- One of four posts that join a drone's inner frame to the gear hung under its hull, through the hull's floor.
- Datum: the floor's inner face, z = 0. The floor is 2 mm of nylon with an 8.4 mm hole. It must be sealed there, but carry none of the gear's load.
- Above: the underside of a 2.5 mm frame plate at z = 71.5, with a 5.5 mm hole.
- Below: a metal clamp with a round socket, 8.1 mm across, whose bottom lies at z = -15. A 4.5 mm cross hole at z = -9 takes a stainless M4 thumb screw that releases the gear.
- Load on each post: 20 N hanging in flight, 60 N pressing on land, 180 N in a hard landing.
- Sea water outside; 40 a year.

The load has to pass from clamp to frame in metal, so one piece runs the whole way: turned 6061-T6, anodised, with only the M5 thread masked, which stays dry inside the hull. The M4 thread lies in sea water against a stainless screw, and bare it would corrode and seize. So it is tapped to 6G, which leaves room for the film, anodised with the rest, and greased whenever the screw goes in.

The 10 mm body ends at z = 71.5 under the plate and is tapped M5, 12 mm deep. At the floor a flange of 16 x 2 mm gives sealant a seat round the hole. Below it an 8 mm pin reaches z = -15 and stands on the socket's bottom, so a landing presses metal on metal and not on the nylon.

The pin is cross-tapped M4 at z = -9 for the thumb screw. That is its weakest section, about 20 mm²: 180 N gives 9 MPa. A 4 mm cross hole at z = 40 takes a tommy bar, which holds the post while the M5 screw is tightened. The pin's end is chamfered by 1 mm to find its socket.

The part in CadQuery (millimetres):

```python
"""Frame post. Its pin stands in a rail clamp, metal on metal; the hull's floor is only sealed to its flange."""

import cadquery as cq

ARM_Z = 480
WALL = 2
SUMP_Z = 386
FLOOR_Z = SUMP_Z + WALL
BLOCK = (46, 36)
LOWER_T = 2.5
LOWER_Z = ARM_Z - BLOCK[1] / 2 - LOWER_T
FRAME_POST_D = 10
FRAME_FLANGE = (16, 2)
FRAME_PIN = (8, 13)
RELEASE_Z = 379

FRAME_POST_L, FRAME_POST_TAP, FRAME_POST_TOMMY, FRAME_PIN_END = LOWER_Z - FLOOR_Z, 12, 40, -WALL - FRAME_PIN[1]
FRAME_POST = [(FRAME_PIN[0] / 2 - 1, FRAME_PIN_END), (FRAME_PIN[0] / 2, FRAME_PIN_END + 1), (FRAME_PIN[0] / 2, 0), (FRAME_FLANGE[0] / 2, 0), (FRAME_FLANGE[0] / 2, FRAME_FLANGE[1]),
              (FRAME_POST_D / 2, FRAME_FLANGE[1]), (FRAME_POST_D / 2, FRAME_POST_L)]

post = (
    cq.Workplane("XZ")
    .polyline([(0, FRAME_PIN_END), *FRAME_POST, (0, FRAME_POST_L)])
    .close()
    .revolve(360, (0, 0), (0, 1))
    .faces(">Z").workplane().hole(5, FRAME_POST_TAP)
    .faces(">Z").workplane().hole(4.2, FRAME_POST_TAP + 3)
)

# for a tommy bar, and for the thumb screw
cross_holes = (
    cq.Workplane("XZ")
    .pushPoints([(0, FRAME_POST_TOMMY), (0, RELEASE_Z - FLOOR_Z)])
    .circle(4 / 2)
    .extrude(FRAME_POST_D, both=True)
)

result = post.cut(cross_holes)
```
